A liner for the hollow roll axis of a robot forearm. It turns with the forearm and shields cables from a fast reducer. Datum: the reducer's output face, z forwards.

- Held by a press fit in a 62 mm hole, z = 0 to 16.
- Behind that it passes the reducer's 66 mm bore and a pulley with a 63 mm bore, which spins at up to 2,300 rpm between z = -114 and -59.
- Inside run a 50 mm hose and, beside it, four 6 mm leads.
- Behind the pulley the leads come out and wrap round the outside as a band 25 mm wide, centred at z = -144, where they are tied down. They carry plugs and are laid in after assembly.
- The hose goes on to a bush that starts at z = -177.
- Loads are only the tug of leads and hose.
- 300 a year.

The pulley's bore leaves little room round the cables. With a 58 mm bore and a 61 mm outside, the wall is 1.5 mm and 1 mm of air remains to the pulley. Beside the 50 mm hose, lying low, about 8 mm is left for the 6 mm leads.

I turn it from 6061-T6: light, and stiff enough for leads alone. The front 16 mm is 62.08 mm across and grips the hole, and a 64.5 mm collar sets the depth. The long part is thinner, so it slides through freely.

It ends at z = -169. A slot 30 mm wide runs from that end to z = -127, so the leads are laid in sideways, plugs and all. Its corners are rounded to 3 mm. Two 4.5 mm holes, 28 mm apart along the tube, take a tie across the band. The bore is chamfered at both ends.

The part in CadQuery (millimetres):

```python
"""Neck tube."""

import cadquery as cq

LEAD_IN = 0.5
PRESS = 0.08

TIE_SPAN = 28
TIE_HOLE = 4.5
LOOP_WALL = 1.5  # of the tube's long part

R4_X = -250  # the reducer's output face, from the elbow's axis; the tube is drawn with this face at z = 0
LEADS_X = -106  # the middle of the band of leads, from the same axis
NECK_SPIGOT = (130, 16)
TUBE4_D, TUBE4_BORE, TUBE4_COLLAR, TUBE4_LENGTH = 62, 58, 65, 169
TUBE4_LAND, LOOP_Z = TUBE4_BORE + 2 * LOOP_WALL, R4_X - LEADS_X
TUBE4_SLOT, TUBE4_TIE_ANGLE = (30, LOOP_Z + 17, 3), 42  # the wrist leads come out through it: width, closed end, corners


def tube4_profile():
    """Corners (radius, height) of the turned tube."""
    collar = NECK_SPIGOT[1]
    bore, land = TUBE4_BORE / 2, TUBE4_LAND / 2
    spigot, rim = (TUBE4_D + PRESS) / 2, (TUBE4_COLLAR - 0.5) / 2
    return [
        (bore + LEAD_IN, collar + 3),
        (bore, collar + 3 - LEAD_IN),
        (bore, -TUBE4_LENGTH + LEAD_IN),
        (bore + LEAD_IN, -TUBE4_LENGTH),
        (land - LEAD_IN, -TUBE4_LENGTH),
        (land, -TUBE4_LENGTH + LEAD_IN),
        (land, -1),
        (spigot, 0),
        (spigot, collar),
        (rim, collar),
        (rim, collar + 3),
    ]


tube = cq.Workplane("XZ").polyline(tube4_profile()).close().revolve(360, (0, 0), (0, 1))

wide, end, corner = TUBE4_SLOT
slot = (
    cq.Workplane("YZ")
    .center(0, end - TUBE4_LENGTH / 2)
    .rect(wide, TUBE4_LENGTH)
    .extrude(TUBE4_D)
    .edges("|X")
    .fillet(corner)
)

# the tie holes start 1 above the tube's surface
tie_holes = (
    cq.Workplane("YZ", origin=(TUBE4_LAND / 2 + 1, 0, LOOP_Z))
    .pushPoints([(0, -TIE_SPAN / 2), (0, TIE_SPAN / 2)])
    .circle(TIE_HOLE / 2)
    .extrude(-(LOOP_WALL + 0.5 + 1))
    .rotate((0, 0, 0), (0, 0, 1), TUBE4_TIE_ANGLE)
)

result = tube.cut(slot).cut(tie_holes)
```
